- Need: a soft end stop for hand shears, so that the last of each cut doesn't jar the wrist.
- Datum: the floor of a round pocket, 15 mm across, in one aluminium handle. In its centre is a blind hole, 6 mm across and 2.5 deep.
- A steel coil spring stands on the same floor: 14 mm outside, 11.6 inside, 1.2 mm wire. Its end coil should be held here, yet come off by hand.
- The other handle has a flat peg of 10 mm diameter, which arrives 7.5 mm above the floor as the jaws close. It passes inside the spring.
- Worst push from the peg: 940 N. About 1 mm of give is wanted.
- It must stay in place with the spring removed, without glue or screws.
- Oil, sap, water and frost. 40,000 a year.

A force of 940 N with 1 mm of give takes up about 0.5 J, too stiff a job for soft rubber of this size. I choose thermoplastic polyurethane of about 55 Shore D, which also stands oil and wear. It is injection moulded; the give is an estimate, to be tested.

The body is 10 mm across, like the peg, and 7.5 mm high, so the peg just touches it when the jaws are closed. Pressed by 1 mm it swells to about 10.8 mm, still free of the spring's 11.6 mm bore.

At the foot a collar of 11.8 mm, 1.5 high, is 0.2 mm larger than the coil's bore. It grips the end coil, but lets go to a pull. Below it a 6.3 mm plug, 2.3 long, is pressed into the 6 mm hole. A 2 mm bore runs right through: it lets air out of the blind hole and keeps the moulding from being thick in the middle. Rounded edges ease both fits.

CAD program (CadQuery, mm):

```python
"""Buffer."""

import cadquery as cq

SPRING_TO = 6.5
PEG_TO = -1
BUFFER_D, BUFFER_R, BUFFER_VENT, PLUG_D, PLUG_L = 10, 0.6, 2, 6.3, 2.3  # the buffer's plug is pressed into the pocket's floor
COLLAR_D, COLLAR_H = 11.8, 1.5  # the spring's end coil grips this collar of the buffer

plug = cq.Workplane("XY").circle(PLUG_D / 2).extrude(-PLUG_L)

collar = (
    cq.Workplane("XY")
    .circle(COLLAR_D / 2)
    .extrude(COLLAR_H)
    .edges(">Z")
    .fillet(BUFFER_R)
)

buffer = (
    cq.Workplane("XY")
    .circle(BUFFER_D / 2)
    .extrude(SPRING_TO - PEG_TO)
    .union(plug)
    .faces("<Z or >Z")
    .edges()
    .fillet(BUFFER_R)
    .union(collar)
    .faces(">Z")
    .workplane(origin=(0, 0, 0))
    .hole(BUFFER_VENT)
)

result = buffer
```
